One side of a drone's camera case needs a cover that also carries the camera's pivot, 60 a year. Take the pivot axis as datum; it crosses the case's side, 84 mm long and 76 mm high, at its middle. The case wall is 2 mm of aluminium, with a 3.4 mm hole on the axis. Four 6 mm assembly holes, 7 mm fore and aft and 7 mm above and below it, must be closed against rain. M2 threads stand ready 14 mm fore and aft, at the axis' height and 28 mm below it. A shoulder screw with an M3 thread 7 mm long forms the pivot; its bearing sits in an arm whose face is 8 mm from the case. The camera swings 90 degrees each way past that arm, and weighs 0.63 kg with shocks of 2 g.

The 2 mm case wall would give the M3 pivot screw only four turns of thread. A 5 mm plate gives it ten, and still leaves 3 mm to the arm that it swings past. If the pivot took the whole camera, it would see 12 N at 2 g. So this thickness is there to hold the screw square and tight.

The plate is 36 mm wide, with corners rounded to 4 mm, and reaches 15 mm above the axis, which covers all four assembly holes. Laid on dry, it would still let rain creep in between the two metal faces, and along the screws, whose threads go right through. So it is bedded on a thin film of neutral-cure silicone, kept clear of the screws' holes, and all five screws go in with threadlocker, which also closes their threads. Whoever takes the plate off to reach the assembly holes must clean both faces and the screws, lay a new film and use fresh threadlocker. Downward the plate runs 45 mm, past the lower screws and 7 mm beyond the case's edge.

Four M2 screws hold it, countersunk so that no head stands in the gap to the arm.

It is milled from 6061, which holds a small thread well, then tumbled and anodised with the pivot's thread masked.

The part in build123d (millimetres):

```python
"""Side cover. Closes the case's four assembly holes, and takes the pivot screw.
It lies flat: the pivot's axis is z, the face on the case is at z = 0, and the camera's top is toward +y.
Against rain, that face is bedded on a thin film of neutral-cure silicone, and all five screws go in with threadlocker."""

from build123d import *

CLEAR = {2: 2.4, 2.5: 2.9, 3: 3.4, 4: 4.5}
SUNK_HEAD = 2.24  # ISO 10642: head diameter over thread diameter
COVER_T, COVER_W, COVER_Z, COVER_SCREWS = 5, 36, (-45, 15), [(14, -28), (14, 0)]
COVER_HOLES = [(s * y, z) for y, z in COVER_SCREWS for s in (1, -1)]

low, high = COVER_Z
with BuildPart() as cover:
    with BuildSketch(), Locations((0, (low + high) / 2)):
        RectangleRounded(COVER_W, high - low, 4)
    extrude(amount=COVER_T)
    Hole(3 / 2)
    with Locations(*[(x, y, COVER_T) for x, y in COVER_HOLES]):
        CounterSinkHole(CLEAR[2] / 2, 2 * SUNK_HEAD / 2, counter_sink_angle=90)

result = cover.part
```
